- Grips one end of a cow's belly band against the hanger that its rope pulls on. It lies on the cow's side.
- Datum: the line of four M8 screws, at 60 and 180 mm on both sides of the band's middle.
- Band: spring steel sheet, 1.2 mm thick and 440 mm wide.
- The hanger behind it is threaded for the screws and is also 440 wide.
- The band's rubber facing, 8 mm thick, ends 22 mm below the screw line.
- Each end carries 4.4 kN with a 900 kg cow.
- Urine, slurry, hair and hose-down.
- Yearly need: 40.

Four screw heads alone would press the thin sheet at four spots and let it pucker between them. One bar across the width spreads the grip, so friction along the whole edge helps the screws to carry the 4.4 kN.

The bar is 430 mm long, 5 mm short of the band at each end, so it has no corner standing out. It is 40 mm high. Its lower edge then ends 2 mm above the rubber, and it clamps steel on steel; rubber under it would creep and loosen the screws.

I take 4.76 mm plate. That is thinner than the 8 mm facing, so the rubber and not the bar's lower edge meets the cow first. Only the screws' button heads, 4.4 mm high, stand out further: 4.76 + 4.4 = 9.2 mm, 1.2 mm more than the rubber. Above the bar there is no rubber, and hide rubs on its upper edge. The corners have 10 mm radii for that reason, and the edges have a 1.5 mm radius all round; sharp, as the laser leaves them, they could cut the hide. Both faces are rounded, so the bar can be screwed on either way round and can't turn a sharp edge to the cow. It is 304 because urine would soon get under a coating that rubs on hide. Laser cutting makes the outline and the 9 mm holes in one go, and the outer edges are then ground round.

The part in OpenSCAD (millimetres):

```openscad
// Band clamp.

$fn = 96;

T5 = 4.76;
CLEAR_8 = 9;  // clearance hole for M8
BAND_W = 440;
BAND_BOLT_Y = [-180, -60, 60, 180];
CLAMP_EDGE_R = 1.5;  // hide rubs on the edges

clamp_l = BAND_W - 10;
clamp_w = 40;
corner_r = 10;
eps = 0.1;

// A disc, centred on z = 0, with its rim rounded on both faces.
module rounded_disc(r, t, edge_r) {
    rotate_extrude()
        hull() {
            translate([0, -t / 2])
                square([r - edge_r, t]);
            for (y = [-1, 1])
                translate([r - edge_r, y * (t / 2 - edge_r)])
                    circle(edge_r);
        }
}

// A plate with round corners and rounded edges.
module plate(l, w, t, r, edge_r) {
    hull()
        for (x = [-1, 1], y = [-1, 1])
            translate([x * (l / 2 - r), y * (w / 2 - r), 0])
                rounded_disc(r, t, edge_r);
}

module holes(d, xs) {
    for (x = xs)
        translate([x, 0, 0])
            cylinder(d = d, h = T5 + 2 * eps, center = true);
}

difference() {
    plate(clamp_l, clamp_w, T5, corner_r, CLAMP_EDGE_R);
    holes(CLEAR_8, BAND_BOLT_Y);
}
```
